We need the block that carries one rear foot of a robot arm on its steel pedestal. Datum: the middle of the block's underside, which stands on a flat 25 mm mild steel plate. The foot's flat face lies 30 mm above that plate, level with the front supports. It is 124 mm long, ends 32 mm outboard of the screws and runs on inboard past the block. Two M16 screws come down through it, 60 mm apart along its length and centred on the datum. They reach 27 mm below the foot's face and are tightened to 200 N m.

When the arm brakes hard, the foot pulls up with 13 kN, shared by both screws. The place is dry to oily, and the pedestal is painted after it is built. Keep within 140 × 120 mm. We build 200 robots a year with two of these in each.

The block has to hold two heavily tightened screws and pass 13 kN into the plate below. Mild steel S235 welds straight to that plate, so I saw the block from 30 mm bright-drawn flat bar. That bar is true to about 0.1 mm and gives the height without milling; ordinary rolled bar can be 1 mm out.

The height is given, so I check that the threads hold in it. At 200 N m an M16 screw pulls about 200 / (0.2 × 0.016) = 62 kN. Over 27 mm of engagement that is roughly 60 MPa of shear in the thread, which S235 bears. Both M16 threads run right through, so the tap has no blind end to hit.

The block is 110 × 100 mm. Each hole keeps 17 mm of steel to the nearest end. The outline gives 420 mm of weld; with a 5 mm bead, which is 3.5 mm thick at its throat, 13 kN is about 9 MPa.

The part in FreeCAD (millimetres):

```python
"""Rear pad."""

import FreeCAD as App
import Part
from FreeCAD import Vector

PAD_T = 30
REAR_FOOT_STEP = 60
REAR_PAD = (110, 100)

length, width = REAR_PAD
pad = Part.makeBox(length, width, PAD_T, Vector(-length / 2, -width / 2, 0))

# M16 threads, modelled at their nominal diameter
for x in (-REAR_FOOT_STEP / 2, REAR_FOOT_STEP / 2):
    pad = pad.cut(Part.makeCylinder(16 / 2, PAD_T + 5, Vector(x, 0, PAD_T), Vector(0, 0, -1)))

result = pad
Part.show(result)
```
